A talking robot has three microphone capsules, each behind a small hole in a plastic wall. This part holds one capsule on the hole's axis and leads sound to it from outside only, because two loudspeakers play inside the same robot.

Measured from the inner end of the hole:

- The hole is 4.5 mm in diameter and at least 3 mm deep. In two of the three places it then narrows to 2.5 mm.
- The boss round it has a flat end, 7.3 mm across.
- The capsule is 6 mm in diameter and 2.7 mm thick, with its leads at the back.

It is fitted by hand from inside and must stay put without any further part. The only load is the pull of two thin leads. Dry rooms. 9,000 a year.

Sealing, holding and damping in one small piece call for rubber. I press it in silicone, which stays soft and lets the undersize cup stretch over the capsule.

- The nose is 4.9 mm across for the 4.5 mm hole, so it is squeezed 0.2 mm a side and seals. Its tip tapers to 4 mm to start by hand, and it is 3 mm long to suit the shallowest hole.
- A shoulder of 8 mm lands on the boss and sets the depth.
- The cup is 5.7 mm wide and 2.7 mm deep, so it grips the 6 mm capsule over its full thickness and leaves the leads free.
- The sound bore is 2.5 mm at the tip, to match the narrow holes, and opens to 4.5 mm in front of the capsule.

The mould parts at the shoulder.

The model, in FreeCAD:

```python
"""Microphone boot. Its nose is squeezed into a port, and its cup round the capsule."""

import FreeCAD as App
import Part
from FreeCAD import Vector

PORT_D = 4.5
FACE_PORT_D = 2.5
BOOT_D, BOOT_NOSE, BOOT_FLOOR, MIC_D, MIC_H = 8, 3, 1, 6, 2.7


def turned(points):
    """Revolves an outline of (radius, z) about z."""
    outline = [Vector(r, 0, z) for r, z in points]
    section = Part.Face(Part.makePolygon(outline + outline[:1]))
    return section.revolve(Vector(0, 0, 0), Vector(0, 0, 1), 360)


back = -BOOT_FLOOR - MIC_H
boot = turned([(FACE_PORT_D / 2, BOOT_NOSE), (PORT_D / 2 - 0.25, BOOT_NOSE), (PORT_D / 2 + 0.2, BOOT_NOSE - 0.8), (PORT_D / 2 + 0.2, 0), (BOOT_D / 2, 0), (BOOT_D / 2, back),
               (MIC_D / 2 - 0.15, back), (MIC_D / 2 - 0.15, -BOOT_FLOOR), (PORT_D / 2, -BOOT_FLOOR), (FACE_PORT_D / 2 + 0.15, 0)])

result = boot
Part.show(result)
```
